Please design a low fence that squares boards on the sliding carriage while their ends are tenoned.

- The carriage top has two parallel T-slots, 107 mm apart, that take M8 nuts. Their mouths are 9 mm wide, and the slots are 11 mm deep.
- Call the slot nearer the blade zero. The blade guard's side is 87 mm beyond it, and its screw heads stand out 3.5 mm.
- On the other side, a support tube flush with the carriage top lies 482 to 562 mm from zero.
- A taller fence stands parallel behind, its face 52 mm from the line through the two nuts.

Boards push sideways on the fence with up to 200 N, at worst at its outer end. Nothing may stand above its top face, since boards also lie across it. It works dry, among chips. Yearly need: 200.

The fence has to bridge from the carriage to the support tube, so it is 635 mm long. It stops 4 mm short of the guard's side, which just clears the screw heads, and its outer 70 mm rests on the tube.

A constant section suits extrusion: 6063-T6 aluminium, sawn, slotted, drilled and anodised. It is 100 mm wide, which leaves 2 mm to the fence behind, and 28 mm high. The outer walls and upright webs are 3 mm. With 200 N at the end, 445 mm from the nearer screw, it bends about 0.1 mm sideways.

Two M8 screws go through 9 mm holes. Their heads sit on an inner floor 15 mm above the carriage, so they stay below the top face. A 15 mm wide slot in the top lets the heads and the key in.

CAD program (CadQuery, mm):

```python
"""Tenon fence. The brief's zero, the slot nearer the blade, is at x = 157 here; +x points to the blade, and z = 0 is the carriage top."""

import cadquery as cq

SLOTS = (50, 157)
FENCE_END = 240  # all fences on the carriage end here, clear of the blade guard
TENON_X = -395
TENON_W = 100
TENON_H = 28
TENON_SLOT = (-160, 170)
CLEAR = {5: 5.5, 6: 6.6, 8: 9, 10: 11, 12: 13.5}

profile = (
    cq.Workplane("YZ", origin=(TENON_X, 0, 0))
    .moveTo(0, TENON_H / 2)
    .rect(TENON_W, TENON_H)
    .pushPoints([(y, TENON_H / 2) for y in (-41, -26, 26, 41)])
    .rect(12, TENON_H - 6)
)
for z in ((3, 11), (15, TENON_H - 3)):
    profile = profile.moveTo(0, sum(z) / 2).rect(34, z[1] - z[0])
body = profile.extrude(FENCE_END - TENON_X)

slot = (
    cq.Workplane("XY", origin=(sum(TENON_SLOT) / 2, 0, TENON_H - 3))
    .slot2D(TENON_SLOT[1] - TENON_SLOT[0] + 15, 15)
    .extrude(3)
)
holes = (
    cq.Workplane("XY")
    .pushPoints([(v, 0) for v in SLOTS])
    .circle(CLEAR[8] / 2)
    .extrude(15)
)

result = body.cut(slot).cut(holes)
```
